- Port half of a drone's tail cone and fin; its starboard partner meets it on the centre plane.
- Datum: boom axis at the tail's front end; mm aft and up.
- A 25 boom enters 35.
- The tailplane turns ±20° on a cross shaft at 320/−1, in a bush 8 outside and 5 long whose flange bears 10.3 from the centre plane. A 3 pin, 22 behind the shaft, swings with it through the cone.
- The rudder's axis is at 242 aft, from 32 up; its nose radius is 6.6. Its 1.5 hinge wire ends in the seam, at 26 up.
- A servo's arm sweeps out to port at 157/65, 2 thick and 16 long.
- A skid's tongue, 4 thick, enters below at 191 to 227; its screw crosses at 197/−10.
- A hatch in the partner carries the rudder's servo; its two 2.2 screws bite into this half at 120/65 and 176/39.
- Two servo sockets, each 8 high, 4 wide and 8 long, are glued into this half at 138 to 146, 20.5 and 29.5 up, their outer faces 6 to port.
- A parachute's riser, a 2.5 cord, runs round the tail's end and is clipped there at −2, astride the seam; a pilot chute pulls it free.
- Fin and rudder together need 0.03 m² above the cone.
- The partner carries 3 mm locating pegs, and halves may shrink unequally.
- A hirer's hand puts 50 N on the tailplane. Rain, sun. 100 a year.

A cone that flows into a fin, hollow and about 360 mm long, suits printed PA12 at 100 a year; splitting it on the centre plane opens the inside for fitting.

Walls are 0.9 mm. Two thin ribs stiffen the fin, and a 6 mm fillet spreads its load into the cone. Fin and rudder reach 0.037 m².

A wall that thin gives too little to glue, so a flange 2.8 mm deep follows the seam. One peg has a round socket; the other six have slots with 2 mm of travel pointing at it, which absorb unequal shrinkage.

The boom's bore is 25.2 mm for glue. A 12 mm boss carries the bush. The drive pin gets an arc slot 4 mm wide over ±22°, 2° beyond its travel each way. The servo's arm leaves through a 24 × 3.6 mm slot.

The model, in CadQuery:

```python
"""Tail port. The brief's datum lies at x = 1035, y = 0, z = 53 here; x runs aft, y to starboard, z up."""

import math
import cadquery as cq

LENGTH = 1440
BOOM_Z = 53
THIN = 0.9
BOND = 0.1
TAIL_FRONT, TAIL_END = 1035, 1392
TAIL_CONE = [(TAIL_FRONT, 14, 39, 67, 2, 2, BOOM_Z), (1090, 16, 34, 69, 2, 2, 52), (1140, 16, 31, 71, 2, 2.2, 51), (1220, 14, 33, 72, 2, 2.4, 52),
             (1320, 11, 35, 74, 2.4, 2.6, 54), (1360, 10, 36, 72, 2.6, 2.6, 54), (1380, 8, 40, 65, 2.4, 2.4, 52), (TAIL_END, 4, 46, 56, 2, 2, 51)]
FIN_BLEND = 6  # radius where the bodies run into each other
PEG_D, PEG_L, PEG_PLAY, PEG_BOSS = 3, 3, 0.2, 8  # pegs that line up the halves along their seam
PEG_SLOT = 2  # the first peg locates; the others have this travel in slots that point at it, as the halves shrink unequally
RISER_D = 2.5
RISER_CLIP = (3, 1.9, 1)
SERVO_PLUG = (8, 4, 8)
BOOM_D = 25
BOOM_END = 1070
FIN_TOP, FIN_TE, RUDDER_X, RUDDER_Z, RUDDER_R = 286, 1331, 1277, 85, (6.6, 5)
FIN = [(58, 1072, 21), (70, 1091, 21), (84, 1104, 21), (150, 1142, 19), (220, 1182, 15), (FIN_TOP, 1220, 11)]  # height, leading edge, thickness
FIN_RIBS = (165, 225)
HINGE_WIRE = 1.5
RUDDER_SERVO = (1192, 0, 118)
FIN_HATCH = ((1148, 1218), (73, 124), [(1155, 118), (1211, 92)])
FIN_PLUGS = [(1181, -4, 82.5), (1181, -4, 73.5)]  # of the rudder's servo and the tailplane's, behind the hatch
TAIL_PEGS, TAIL_LAND = [(1195, 38), (1110, 38), (1335, 41), (1384, 52), (1129, 112), (1191, 221), (1264, 280)], 2.8
STAB_X = 1355
STAB_Z = 52
DRIVE_PIN_X, DRIVE_PIN, STAB_THROW = 22, (3, 60), 20  # ties the tailplane's halves together through slots in the tail cone, clear of the riser
SKID_SCREW = (1232, 43)


def oval(x, half, low, high, above, below, mid):
    """A section across X: two superellipses that meet at the widest line."""
    edges = []
    for rise, power in ((high - mid, above), (low - mid, below)):
        turns = [k * math.pi / 400 for k in range(401)]
        fine = [cq.Vector(x, half * math.copysign(abs(math.cos(t)) ** (2 / power), math.cos(t)), mid + rise * (math.sin(t) ** (2 / power) if 0 < k < 400 else 0)) for k, t in enumerate(turns)]
        run = [0]
        for a, b in zip(fine, fine[1:]):
            run.append(run[-1] + (b - a).Length)
        points = [fine[0]]
        for k in range(1, 14):
            s = run[-1] * k / 14
            i = sum(r <= s for r in run) - 1
            points.append(fine[i] + (fine[i + 1] - fine[i]) * ((s - run[i]) / (run[i + 1] - run[i])))
        points.append(fine[-1])
        ends = [cq.Vector(0, 0, sign * rise).normalized() * (run[-1] / 14) for sign in (1, -1)]
        edges.append(cq.Edge.makeSpline(points, tangents=ends, parameters=list(range(15)), scale=False))
    return cq.Wire.assembleEdges(edges)


def even(rows, count):
    """Rows at even steps, on curves that pass through the given ones and never overshoot them."""
    steps = [math.hypot(b[0] - a[0], max(abs(v - u) for u, v in zip(a[1:4], b[1:4]))) for a, b in zip(rows, rows[1:])]
    rates = [[(v - u) / h for u, v in zip(a, b)] for a, b, h in zip(rows, rows[1:], steps)]
    slopes = [rates[0], *([2 * p * q / (p + q) if p * q > 0 else 0 for p, q in zip(a, b)] for a, b in zip(rates, rates[1:])), rates[-1]]
    out = []
    for i in range(count):
        s, k = i * sum(steps) / (count - 1), 0
        while k < len(steps) - 1 and s > steps[k]:
            s, k = s - steps[k], k + 1
        t, h = s / steps[k], steps[k]
        out.append([(1 + 2 * t) * (1 - t) ** 2 * a + t * (1 - t) ** 2 * h * p + t * t * (3 - 2 * t) * b + t * t * (t - 1) * h * q for a, b, p, q in zip(rows[k], rows[k + 1], slopes[k], slopes[k + 1])])
    return out


def lofted(rows, wall=0, count=12, ends=(0, 0)):
    """A smooth solid through rows. With a wall, the room inside it, whose ends lie further in (+) or out (-)."""
    rows = even(rows, count)
    inner = []
    for k, row in enumerate(rows):
        a, b = rows[max(k - 1, 0)], rows[min(k + 1, count - 1)]
        side, low, high = (wall * math.hypot(1, (b[i] - a[i]) / (b[0] - a[0])) for i in (1, 2, 3))
        inner.append([row[0], row[1] - side, row[2] + low, row[3] - high, *row[4:]])
    inner[0][0] += ends[0]
    inner[-1][0] -= ends[1]
    return cq.Workplane(obj=cq.Solid.makeLoft([oval(*row) for row in inner]))


def block(x0, x1, y0, y1, z0, z1):
    return cq.Workplane("XY", origin=(x0, y0, z0)).box(x1 - x0, y1 - y0, z1 - z0, centered=False)


def streamline(front, rear, thick, wall=0):
    """A symmetric section in XY with a blunt trailing edge; with a wall, the room inside it."""
    depth = lambda t: 5 * (thick - 0.5) * (0.2969 * t**0.5 - 0.126 * t - 0.3516 * t**2 + 0.2843 * t**3 - 0.1036 * t**4) + 0.6 * t**0.7
    last = max(k / 200 for k in range(201) if depth(k / 200) - wall >= 0.55)
    side = []
    for k in range(1, 11):
        t = last * (1 - math.cos(k * math.pi / 20))
        lean = math.atan2(depth(t) - depth(t * 0.99), t * 0.01 * (rear - front))
        side.append((front + t * (rear - front) + wall * math.sin(lean), depth(t) - wall * math.cos(lean)))
    if wall:
        side = [(x + 0.8 * wall * 0.5**k, max(y, 0.3 * (k + 1)) if k < 3 else y) for k, (x, y) in enumerate(side)]
    points = [cq.Vector(x, y, 0) for x, y in [*side[::-1], (front + 2 * wall, 0), *[(x, -y) for x, y in side]]]
    return cq.Wire.assembleEdges([cq.Edge.makeSpline(points, parameters=list(range(21))), cq.Edge.makeLine(points[-1], points[0])])


def fin_body(wall=0):
    rows = even([(z, x, t, 0) for z, x, t in FIN], 12)
    rows[-1][0] -= wall
    return cq.Workplane(obj=cq.Solid.makeLoft([streamline(x, FIN_TE, t, wall).moved(cq.Location((0, 0, z))) for z, x, t, _ in rows]))


def across(d, x, z, y0, y1):
    """A cylinder along Y."""
    return cq.Workplane("XZ", origin=(x, y0, z)).circle(d / 2).extrude(y0 - y1)


def upright(d, x, y, z0, z1):
    return cq.Workplane("XY", origin=(x, y, z0)).circle(d / 2).extrude(z1 - z0)


def peg_bosses(places):
    return [across(PEG_BOSS, x, z, -PEG_L - 1.2, 2) for x, z in places]


SIDES = (-1, 1)  # port, starboard
PORT = (0, -1, 0)
CORD_Z = RISER_D / 2 + 0.4  # the riser's middle above the skin


def riser_clip():
    """Two jaws that let the cord go when the pilot chute pulls."""
    length, mouth, jaw = RISER_CLIP
    end = cq.Plane(origin=(TAIL_END, 0, TAIL_CONE[-1][-1]), xDir=(0, 1, 0), normal=(0, 0, -1))
    return (
        cq.Workplane(end)
        .moveTo(0, (CORD_Z - 0.6) / 2)
        .rect(RISER_D + 2 * jaw, CORD_Z + 0.6)
        .extrude(length / 2, both=True)
        .union(cq.Workplane(end).moveTo(0, CORD_Z).circle(RISER_D / 2 + jaw).extrude(length / 2, both=True))
        .cut(cq.Workplane(end).moveTo(0, CORD_Z).circle(RISER_D / 2 + BOND).extrude(length, both=True))
        .cut(cq.Workplane(end).moveTo(0, CORD_Z + RISER_D).rect(mouth, 2 * RISER_D).extrude(length, both=True))
    )


POST_X = RUDDER_X - RUDDER_R[0] - 0.6
BUSH_Y = 10.3


def skid_tongue(play=0):
    return block(1226 - play, 1262 + play, -2 - play, 2 + play, 25, 47 + play)


def tail_cone(wall=0):
    return lofted(TAIL_CONE, wall, 20, ends=(0, 2 * wall))


def tail_land():
    """A flange inside the seam, which widens its glue face."""
    belly, back = [(x, low + TAIL_LAND) for x, _, low, *_ in TAIL_CONE[:-1]], [(x, high - TAIL_LAND) for x, _, _, high, *_ in TAIL_CONE]
    post = [(POST_X + 20, RUDDER_Z - 1 - TAIL_LAND), (POST_X - TAIL_LAND, RUDDER_Z - 1 - TAIL_LAND), (POST_X - TAIL_LAND, FIN_TOP - TAIL_LAND)]
    edge = [(x + 1.6 * TAIL_LAND, min(z, FIN_TOP - TAIL_LAND)) for z, x, _ in FIN[:0:-1]]
    inside = cq.Workplane("XZ").polyline([*belly, *back[6:3:-1], *post, *edge, *back[1::-1]]).close().extrude(2, both=True)
    return block(TAIL_FRONT, TAIL_END, -1.2, 1.2, 0, 300).cut(inside)


def drive_slot():
    """The arc that the drive pin sweeps about the tailplane's shaft."""
    r, half, end = DRIVE_PIN_X, (DRIVE_PIN[0] + 1) / 2, math.radians(STAB_THROW + 2)

    def spot(radius, turn, past=0):
        return (STAB_X + radius * math.cos(turn) - past * math.sin(turn), STAB_Z + radius * math.sin(turn) + past * math.cos(turn))

    return (
        cq.Workplane("XZ")
        .moveTo(*spot(r - half, -end))
        .threePointArc(spot(r - half, 0), spot(r - half, end))
        .threePointArc(spot(r, end, half), spot(r + half, end))
        .threePointArc(spot(r + half, 0), spot(r + half, -end))
        .threePointArc(spot(r, -end, -half), spot(r - half, -end))
        .close()
        .extrude(20, both=True)
    )


def tail_room():
    """The hollow of the tail, less all that stands in it."""
    plug_x, plug_y, _ = FIN_PLUGS[0]
    room = tail_cone(THIN).union(fin_body(THIN))
    for piece in (
        tail_land(),
        *peg_bosses(TAIL_PEGS),
        block(plug_x - SERVO_PLUG[2], plug_x, -20, plug_y - SERVO_PLUG[1] / 2, 69, 87),  # the sockets' pad
        block(1000, BOOM_END + 2, -30, 30, 0, 100),  # boom socket
        block(POST_X - THIN, 1400, -30, 30, RUDDER_Z - 0.6 - THIN, 300),  # fin post
        *[block(1170, 1250, -20, 20, z - 0.4, z + 0.4) for z in FIN_RIBS],
        upright(6, RUDDER_X, 0, RUDDER_Z - 7, RUDDER_Z),
        *[across(12, STAB_X, STAB_Z, s * 5.3, s * 20) for s in SIDES],
        skid_tongue(1.2),
        across(7, *SKID_SCREW, -20, 20),
        *[cq.Workplane(obj=cq.Solid.makeCone(3.5, 7.5, 12, cq.Vector(x, 0, z), cq.Vector(*PORT))) for x, z in FIN_HATCH[2]],
    ):
        room = room.cut(piece)
    return room


def tail_shell():
    crease = cq.selectors.BoxSelector((1050, -15, 58), (1340, 15, 100), boundingbox=True)
    shell = (
        tail_cone()
        .union(fin_body())
        .edges(crease)
        .filter(lambda edge: edge.Length() > 10)
        .fillet(FIN_BLEND)
        .union(across(12, STAB_X, STAB_Z, -BUSH_Y, BUSH_Y))
        .cut(tail_room())
        .cut(block(POST_X, 1400, -30, 30, RUDDER_Z - 0.6, 300))
    )
    for d, length in ((BOOM_D + 2 * BOND, BOOM_END - TAIL_FRONT + 1), (BOOM_D - 2, 40)):
        shell = shell.cut(cq.Workplane("YZ", origin=(TAIL_FRONT - 1, 0, BOOM_Z)).circle(d / 2).extrude(length))
    shell = shell.cut(drive_slot()).union(riser_clip())
    for hole in (
        across(8.1, STAB_X, STAB_Z, -20, 20),
        skid_tongue(0.1),
        upright(HINGE_WIRE + 0.1, RUDDER_X, 0, RUDDER_Z - 6, RUDDER_Z),
        across(4.8, *SKID_SCREW, -20, -5),
        across(2.5, *SKID_SCREW, -6, 0),
        block(RUDDER_SERVO[0] - 12, RUDDER_SERVO[0] + 12, -20, -5, RUDDER_SERVO[2] - 1.8, RUDDER_SERVO[2] + 1.8),  # the servo's arm
        *[across(1.7, x, z, -7.4, 1) for x, z in FIN_HATCH[2]],
    ):
        shell = shell.cut(hole)
    return shell


shell = tail_shell()
places = TAIL_PEGS

(x0, z0), *others = places
half = shell.intersect(block(0, LENGTH, -80, 0, 0, 300), clean=False)
depth = 1 + PEG_L + PEG_PLAY
half = half.cut(cq.Workplane("XZ", origin=(0, 1, 0)).moveTo(x0, z0).circle((PEG_D + PEG_PLAY) / 2).extrude(depth), clean=False)
for x, z in others:
    slot = (
        cq.Workplane("XZ", origin=(0, 1, 0))
        .moveTo(x, z)
        .slot2D(PEG_SLOT + PEG_D + PEG_PLAY, PEG_D + PEG_PLAY, math.degrees(math.atan2(z - z0, x - x0)))
        .extrude(depth)
    )
    half = half.cut(slot, clean=False)

result = half
```
